A drone's flight controller must be shielded from rotor vibration at 75 Hz and above. It weighs 66 g, measures 40 x 64 x 19 mm, and has M3 threads in its top on 30 x 52 mm, with plugs between them within 10 mm of its long centre line. Four gel bobbins, 16 mm tall and 0.33 N/mm each, stand on a 52 mm square, 5 mm above the floor, and end in M3 threads. Design the part that joins the two. From the square's centre, a wall stands 31.8 mm away on one side; on the other a leaning round column, 34 mm thick, comes within 25 mm at the height of the bobbins' tops. The yearly number is 120.

Four bobbins give 1.32 N/mm; with 66 g that is 22.5 Hz, and a little less with the tray, well under 75 Hz. The tray needn't add weight for that, so it can be light and flat, and I rout it from 1.5 mm phenolic laminate.

The controller hangs underneath. Its middle is then 9.5 mm below the tray and the bobbins' middle 8 mm, so sideways shaking hardly tips it. On top of the tray it would sit far above them. It reaches 19 - 16 = 3 mm below the bobbins' feet, which leaves 2 mm over the floor; its weight takes 0.5 mm of that.

Four 3.4 mm holes match the bobbins and four the controller. A 22 x 48 mm window leaves the plugs within reach from above.

The outline is 60 x 62 mm at the corners, but between them it narrows to 38 mm. A straight edge 30 mm out would run into the column; the waist leaves 6 mm there. The wall sets the tray's room to swing: 31.8 - 30 = 1.8 mm at the corners.

The model, in FreeCAD:

```python
"""Controller tray. The flight controller hangs under it, so that its centre of mass lies level with the bobbins' middle."""

import FreeCAD as App
import Part
from FreeCAD import Vector

CLEAR = {2: 2.4, 2.5: 2.9, 3: 3.4, 4: 4.5}
TRAY = (42, 88, 1.5)
BOBBIN_SQUARE = 52
CONTROLLER_HOLES = (15, 26)
CONTROLLER_TRAY, CONTROLLER_WINDOW = [(19, 17), (30, 21), (30, 31)], (22, 48)


def four(x, y):
    return [(x, y), (-x, y), (-x, -y), (x, -y)]


def mirrored(quarter):
    """A whole outline from its corners in the first quadrant."""
    half = quarter + [(-x, y) for x, y in reversed(quarter)]
    return half + [(-x, -y) for x, y in half]


def plate(points, height, radius):
    """A flat plate on z = 0 with all its upright edges rounded."""
    corners = [Vector(x, y, 0) for x, y in points]
    face = Part.Face(Part.makePolygon(corners + corners[:1]))
    solid = face.extrude(Vector(0, 0, height))
    upright = [e for e in solid.Edges if e.BoundBox.ZLength > height / 2]
    return solid.makeFillet(radius, upright)


BOBBIN_HOLES = four(BOBBIN_SQUARE / 2, BOBBIN_SQUARE / 2)

tray = plate(mirrored(CONTROLLER_TRAY), TRAY[2], 3)
holes = [
    Part.makeCylinder(CLEAR[3] / 2, TRAY[2] + 2, Vector(x, y, -1))
    for x, y in BOBBIN_HOLES + four(*CONTROLLER_HOLES)
]
window = plate(four(CONTROLLER_WINDOW[0] / 2, CONTROLLER_WINDOW[1] / 2), TRAY[2] + 2, 2)
window.translate(Vector(0, 0, -1))

result = tray.cut(holes + [window])
Part.show(result)
```
